Background: the four leads of a small motor lie side by side in an open channel, and something must hold them down so that a tug stops there. Heights are from the motor's rear face, y outward from its axis.

- Leads: 1.1 mm over soft insulation, 1.2 mm apart, tops at 3.7.
- Channel: 4.8 wide, in a block of PA6-GF30. A rib across its floor at y = 19.0 presses 0.15 into the leads from below.
- Seat above the channel: 5.5 wide, from y = 17.75 to 20.25, with narrow ledges at 3.7. The block's top is at 5.0, and nothing may stand above it.
- A pull of 20 N on the leads together, at up to 110 °C.
- It is fitted once and never opened.
- 100,000 a year.

Since it is never opened, the clamp can be welded in, and that settles the material: the block's own PA6-GF30. No screw would fit beside leads 1.2 mm apart.

The body fills the seat, 5.5 x 2.5 mm and 1.3 thick, flush with the block's top. Its sides taper by 3°, so it drops in easily and leaves the mould without side cores.

Only the weld holds it, and a flat underside on flat ledges can't be relied on to weld, since nothing there starts the melt under ultrasound. So a pointed ridge stands under each side, 0.25 mm wide, 0.2 high and 2.3 long, 2.54 from the middle, where it meets the ledge. The clamp starts 0.2 proud and sinks flush as the ridges melt, and the melt has room beside the tapered sides.

Two ribs under it press 0.15 mm into the insulation. They stand 1.4 mm apart, one on either side of the block's rib, so each lead is bent slightly over three edges instead of being squeezed at one place. Their edges slope, so they dent the insulation and don't cut it. They are 4.6 mm long, which leaves 0.1 at each side of the channel.

The grip depends on the insulation, so the 20 N has to be proved by a pull test.

CAD program (build123d, mm):

```python
"""Lead clamp. Welded into the block over the leads; its two ribs bite on either side of the block's one. Origin on the motor's axis, in its rear face."""

from build123d import *

BODY_D = 36.5
CAP_H = 5.2
REAR_REGISTER = 1
RIB_H = 1.6
BOARD_T = 0.6
BLOCK_H = 3.7
BLOCK_Z = 1.3
BLOCK_PROUD = 2
BLOCK_DRAFT = 3
BLOCK_PLAY = 0.1
CLAMP_W = 5.5
CLAMP_L = 2.5
BITE = 0.15  # of each rib, into the leads' insulation
BITE_W = 0.5
BITE_PITCH = 1.4
RIDGE_W, RIDGE_H, RIDGE_L = 0.25, 0.2, 2.3  # starts the weld, and melts away in it
RIDGE_X = 2.54  # from the middle, over the block's ledge
LEADS = 4
LEAD_D = 1.1
LEAD_PITCH = 1.2
STACK_Z = CAP_H - REAR_REGISTER
BOARD_Z = STACK_Z - RIB_H - BOARD_T
LEAD_Z = BOARD_Z + BOARD_T + LEAD_D / 2
CLAMP_Z = LEAD_Z + LEAD_D / 2
BLOCK_TOP = BLOCK_Z + BLOCK_H
BLOCK_FRONT = BODY_D / 2 + BLOCK_PROUD


def bite_rib(y, z, way):
    """Runs across the four leads, and stands up or down from the height z."""
    with BuildPart() as rib:
        with BuildSketch(Plane.YZ):
            Polygon((y - BITE_W / 2, z), (y + BITE_W / 2, z), (y + BITE_W / 2 - BITE, z + way * BITE), (y - BITE_W / 2 + BITE, z + way * BITE), align=None)
        extrude(amount=LEADS * LEAD_PITCH / 2 - (BLOCK_PLAY if way < 0 else 0), both=True)
    return rib.part


middle = BLOCK_FRONT - CLAMP_L / 2
with BuildPart() as clamp:
    with BuildSketch(Plane.XY.offset(BLOCK_TOP)):
        with Locations((0, middle)):
            Rectangle(CLAMP_W, CLAMP_L)
    extrude(amount=CLAMP_Z - BLOCK_TOP, taper=BLOCK_DRAFT)
    # Pointed ridges for the ultrasonic weld, drawn as moulded
    with BuildSketch(Plane.XZ.offset(-middle)):
        for x in (-RIDGE_X, RIDGE_X):
            Polygon((x - RIDGE_W / 2, CLAMP_Z), (x, CLAMP_Z - RIDGE_H), (x + RIDGE_W / 2, CLAMP_Z), align=None)
    extrude(amount=RIDGE_L / 2, both=True)
    for side in (-1, 1):
        add(bite_rib(middle + side * BITE_PITCH / 2, CLAMP_Z, -1))

result = clamp.part
```
